Two posts hold an evaporation boat in a vacuum chamber and bring its current in from below. Datum: top of the chamber floor.

- Current: 180 A steady, 255 A for minutes.
- Boat: 14 mm wide strip, lying at 95 mm. Its end stops 3 mm short of the post's axis. A jaw on an M5 stud, on the axis, presses it down.
- Floor: 20 mm thick. Insulating bushes leave a 16.1 mm hole and stand 6 mm above and below the floor. An O-ring in the upper one, between 19 and 26 mm diameter, needs a face to seal on.
- Below the lower bush, in order: washer 3 mm, nut 8, cable lug 4, nut 8, all M16; then a water head that screws 14 mm onto the end and feeds a 5 mm tube up the middle.
- Boat up to 1800 °C. 80 a year.

The post is conductor, cooler and vacuum seal at once, which calls for oxygen-free copper turned from one bar with no joint inside the chamber.

Above the floor it is 22 mm thick. A 30 mm flange sits on the upper bush and covers the O-ring. Below, a 16 mm shank runs to 75 mm under the datum, threaded M16 from the lower bush down, with room for both nuts, the lug and the water head.

An 8.5 mm blind bore brings the water round its tube to 20 mm above the floor, past the seal. The tightest section is the thread root round this bore, 87 mm²: 255/87 = 2.9 A/mm², with water alongside. Above the bore, 75 mm of solid copper warms by about 50 K for every 100 W from the boat.

A channel 14.2 mm wide and 2 mm deep across the top lines up boat and jaw. The M5 thread in its floor is 11 mm deep.

CAD program (CadQuery, mm):

```python
"""Boat post. z = 0 is the chamber's floor; M16 below it, a blind bore for the water, and on top a channel that lines up boat and jaw."""

from math import radians, tan
import cadquery as cq

BOAT_Z = 95
BOAT_W = 14
BUSH_T = 6
POST_END = -75
POST_BORE = 8.5
POST_BORE_TOP = 20
COARSE = {3: 0.5, 4: 0.7, 5: 0.8, 6: 1, 8: 1.25, 10: 1.5, 12: 1.75}
TAP_DRILL = {3: 2.5, 4: 3.3, 5: 4.2, 6: 5, 8: 6.8, 10: 8.5, 12: 10.2}
DRILL_POINT = tan(radians(20)) / 2


def turned(profile, z=0):
    """A profile of (diameter, z) revolved about the z axis."""
    points = [(d / 2, h) for d, h in profile]
    return cq.Workplane("XZ", origin=(0, 0, z)).polyline(points).close().revolve(360, (0, 0), (0, 1))


def tap(d, depth, z):
    """Blind threads in a face that looks along z; the core hole goes two pitches deeper."""
    core, end = TAP_DRILL[d], depth + 2 * COARSE[d]
    return turned([(0, 0), (d, 0), (d, -depth), (core, -depth), (core, -end), (0, -end - DRILL_POINT * core)], z)


post = turned([
    (POST_BORE, POST_END), (14, POST_END), (16, POST_END + 1), (16, BUSH_T),
    (30, BUSH_T), (30, BUSH_T + 7.5), (29, BUSH_T + 8), (22, BUSH_T + 8),
    (22, BOAT_Z + 2), (0, BOAT_Z + 2),
    (0, POST_BORE_TOP + DRILL_POINT * POST_BORE), (POST_BORE, POST_BORE_TOP),
])

# the channel runs right across the post
channel = cq.Workplane("XY", origin=(0, 0, BOAT_Z)).rect(BOAT_W + 0.2, 30).extrude(4)

result = post.cut(channel).cut(tap(5, 11, BOAT_Z))
```
